- Sits on the stem of a vacuum relief valve, takes the closing spring's thrust and stops the valve at 1.5 mm of lift. At 2 mm the seat's O-ring, of 2 mm cord, could leave its groove.
- Distances are from the retaining clip's face with the valve shut, positive towards the seat.
- Stem: 3.9 mm. Clip: 7 mm across.
- Spring: 7.5 mm outside, 6.3 mm inside, 14 mm long when fitted, about 4 N. Its far end bears on a fixed web at 15.5 mm.
- Web: a 4 mm guide hole, with vent holes starting at 3.85 mm radius that must stay open.
- Around it: a strainer of 12 mm bore. Escaping gas passes between; the vents have 29 mm² in all.
- Stop load: under 6 N (25 kPa × 227 mm² of seat).
- Wet gas from vacuum, up to 70 °C, at which the pump is baked.
- 400 valves a year, one in each.

One turned piece does both jobs: a flange carries the spring, and a long nose inside the spring is the stop.

- **Length:** 14 mm overall. The web is at 15.5 mm, so the nose meets it after 1.5 mm, before the O-ring can escape. The spring never has to close solid to stop the valve.
- **Nose:** 5.8 mm across, 0.25 mm clear of the spring all round, so it also keeps the coils central. It lands at 2.9 mm radius, inside the vents. Its end has 13.9 mm², so 6 N presses with about 0.4 MPa.
- **Flange:** 9 mm across and 1.5 mm thick. It reaches 0.75 mm past the spring and leaves 49 mm² inside the strainer, more than the vents' 29 mm², so it does not throttle the flow.
- **Bore:** 4 mm, which slips over the 3.9 mm stem up to the clip.

304L stainless withstands the wet gas and is clean in vacuum. All the diameters share one axis, so it is turned from bar.

CAD program (CadQuery, mm):

```python
"""Spring keeper. Its nose meets the body's web at full lift, which is too small for the O-ring to leave its groove."""

import cadquery as cq

RELIEF_WEB = 6
RELIEF_LIFT = 1.5
POPPET_STEM = 4
RELIEF_SPRING = (7.5, 0.6, 14)  # outside, wire, fitted length
KEEPER_D = 9
KEEPER_T = 1.5
KEEPER_NOSE = 5.8
KEEPER_DROP = RELIEF_WEB + RELIEF_SPRING[2] + KEEPER_T
KEEPER_H = KEEPER_DROP - RELIEF_WEB - RELIEF_LIFT

result = (
    cq.Workplane("XY")
    .circle(KEEPER_D / 2)
    .extrude(KEEPER_T)
    .faces(">Z")
    .workplane()
    .circle(KEEPER_NOSE / 2)
    .extrude(KEEPER_H - KEEPER_T)
    .faces(">Z")
    .workplane()
    .hole(POPPET_STEM)
)
```
